- What it does: covers a steel battery case inside a vehicle's hull, and holds the cells down.
- Datum: the centre of the case's top edge, which is level all round.
- The case is 359 mm wide. At its ends, flanges reach 360 mm from the centre.
- M6 nuts sit under the flanges, 349 mm lengthwise and 130 mm sideways from the centre.
- Foam strips, 520 x 20 mm, press on the cells from above, 62.5 and 114.5 mm to each side of the centre line. Their middles lie 61 mm lengthwise from the centre, away from the end with the power socket.
- Load: on rough ground the 82 kg of cells can push up with about 800 N, spread over the strips.
- Condensation may drip from above, and must not run in along the sides.
- It comes off for service. 300 a year.

The lid is held only at its ends, 698 mm apart, while the cells push up between them. A flat 2 mm sheet would bow by several centimetres. Two edges turned down by 18 mm raise its stiffness about 35 times: 800 N along the 520 mm of the strips then bends the edges by about 2.3 mm, at 84,900 N mm / 480 mm3 = 177 MPa. Between the edges the sheet bows by up to 7 mm more, at up to 110 MPa. S235 is enough for both.

The same edges carry drips past the joint. They stand 364 mm apart inside, so they clear the case by 2.5 mm on each side and the lid drops on easily.

It is laser-cut and bent twice, with an inside radius of 2 mm. The ends stay flat and finish flush with the case's flanges, for a length of 720 mm. Four 6.6 mm holes take the M6 screws. The foam strips stick to the plain underside and need no features of their own.

The part in FreeCAD (millimetres):

```python
"""Battery lid."""

import FreeCAD as App
import Part
from FreeCAD import Vector

SIDES = (-1, 1)
PACK = (666, 359, 235)
PACK_T = 2
LID_SCREWS = (698, 260)


def grid(w, h):
    return [(a * w / 2, b * h / 2) for a in SIDES for b in SIDES]


def rounded(length, half, top, r):
    """A block along x from z = -18 up to top, its two long top edges rounded."""
    box = Part.makeBox(length, 2 * half, top + 18, Vector(-length / 2, -half, -18))
    edges = [e for e in box.Edges
             if abs(e.CenterOfMass.z - top) < 0.01 and abs(abs(e.CenterOfMass.y) - half) < 0.01]
    return box.makeFillet(r, edges)


half = PACK[1] / 2 + 2.5
length = LID_SCREWS[0] + 2 * 11

outside = rounded(length, half + PACK_T, PACK_T, 2 * PACK_T)
inside = rounded(length, half, 0, PACK_T)
holes = [Part.makeCylinder(6.6 / 2, 20, Vector(x, y, -10)) for x, y in grid(*LID_SCREWS)]

result = outside.cut(inside).cut(holes).removeSplitter()
Part.show(result)
```
